Turning a ceramic valve disc, and passing a spring's force to it, is this part's whole job. All heights are from its lower end.

The drive's socket takes a shaft of 8 mm with a flat 2.5 mm from the axis, and covers the lowest 4.5 mm. From 5.5 to 8 the shaft runs in a plain 8.3 mm bore, then through an 8 x 1.5 O-ring up to 10, and a washer with an 8.4 mm hole up to 11. On the washer stands a spring, 16 mm outside and 11.6 inside, which must be 13 mm long and presses with 156 N. It has to stay on the axis.

The disc's underside is at 26. A slot runs right across it, 4.1 mm wide and 2.3 deep, with its middle 2 mm off the axis. It is parallel to the flat in the drive's socket, and on the same side of the axis. The chamber is 22 mm across.

The motor can give 0.8 N m. Leaked titrant, with chloride and iodine, wets the part. 3,000 a year.

Chloride and iodine call for 316 stainless, and an O-ring wants a turned surface. So it is turned from 20 mm bar, its flat and tongue are milled, and it is passivated.

The shaft is 8 mm. Its flat is 5.5 mm long, past the socket and up to the start of the bore. The narrowest section there holds a 6.5 mm circle, which sees about 15 MPa at 0.8 N m. The O-ring has to pass the flat as the shaft goes in, and a square step at the flat's end, 1.5 mm high, could cut it. So that step has a 0.5 mm chamfer, as the lower end has, which ends at 6, 2 mm short of the O-ring. The flat's long edges are broken too, 0.2 mm wide.

A head, 20 mm across and 2 thick, lies between 24 and 26, so the spring is 13 mm long under it. Below the head a pilot, 11.2 mm across and 8 long, centres the spring with 0.2 mm each side.

On top a tongue 4 mm wide and 2 high enters the slot. It is 0.3 mm shorter than the slot is deep, so the head's face presses the disc and the tongue only turns it. Standing 2 mm off centre, on the flat's side, it lets the disc go on one way only.

The model, in FreeCAD:

```python
"""Valve spindle."""

import FreeCAD as App
import Part
from FreeCAD import Vector

SEAL_Z = 124
DISC_HIGH = 5.5
TONGUE, TONGUE_X = (4, 2), 2  # off centre, so that the disc fits one way only
SPINDLE_D, SPINDLE_HEAD, SPINDLE_Z, SPINDLE_FLAT = 8, (20, 2), 92.5, (2.5, 5.5)
SPRING_PILOT = (11.2, 8)
FLAT_LEAD, FLAT_LAND = 0.5, 6  # chamfer on the step at the flat's end, and the flat's width between its broken edges


def block(xs, ys, zs):
    return Part.makeBox(*(abs(b - a) for a, b in (xs, ys, zs)), Vector(min(xs), min(ys), min(zs)))


def outline(points):
    """A polygon face through the points."""
    return Part.Face(Part.makePolygon(points + points[:1]))


def turned(points):
    """Revolves a half section of (radius, z) points about z."""
    return outline([Vector(x, 0, z) for x, z in points]).revolve(Vector(0, 0, 0), Vector(0, 0, 1), 360)


SPINDLE_LONG = SEAL_Z - DISC_HIGH - SPINDLE_Z  # to the face that bears on the disc

r, (head, thick), (flat, long), (pilot, long_pilot) = SPINDLE_D / 2, SPINDLE_HEAD, SPINDLE_FLAT, SPRING_PILOT
y = FLAT_LAND / 2

# what the flat takes away, with no sharp edge left for the O-ring to pass
section = [(flat, -y), (flat - 1, -y - 2), (head, -y - 2), (head, y + 2), (flat - 1, y + 2), (flat, y)]
milled = outline([Vector(px, py, -head) for px, py in section]).extrude(Vector(0, 0, 2 * head))
milled = milled.common(turned([(0, 0), (r + 1, 0), (r + 1, long + 1 + FLAT_LEAD), (r - FLAT_LEAD, long), (0, long)]))

part = turned([(0, 0), (r - 0.5, 0), (r, 0.5), (r, SPINDLE_LONG - thick - long_pilot), (pilot / 2, SPINDLE_LONG - thick - long_pilot), (pilot / 2, SPINDLE_LONG - thick), (head / 2, SPINDLE_LONG - thick),
               (head / 2, SPINDLE_LONG + TONGUE[1]), (0, SPINDLE_LONG + TONGUE[1])])
for side in (-1, 1):
    part = part.cut(block((TONGUE_X + side * TONGUE[0] / 2, side * head), (-head, head), (SPINDLE_LONG, SPINDLE_LONG + TONGUE[1])))
part = part.cut(milled)

result = part
Part.show(result)
```
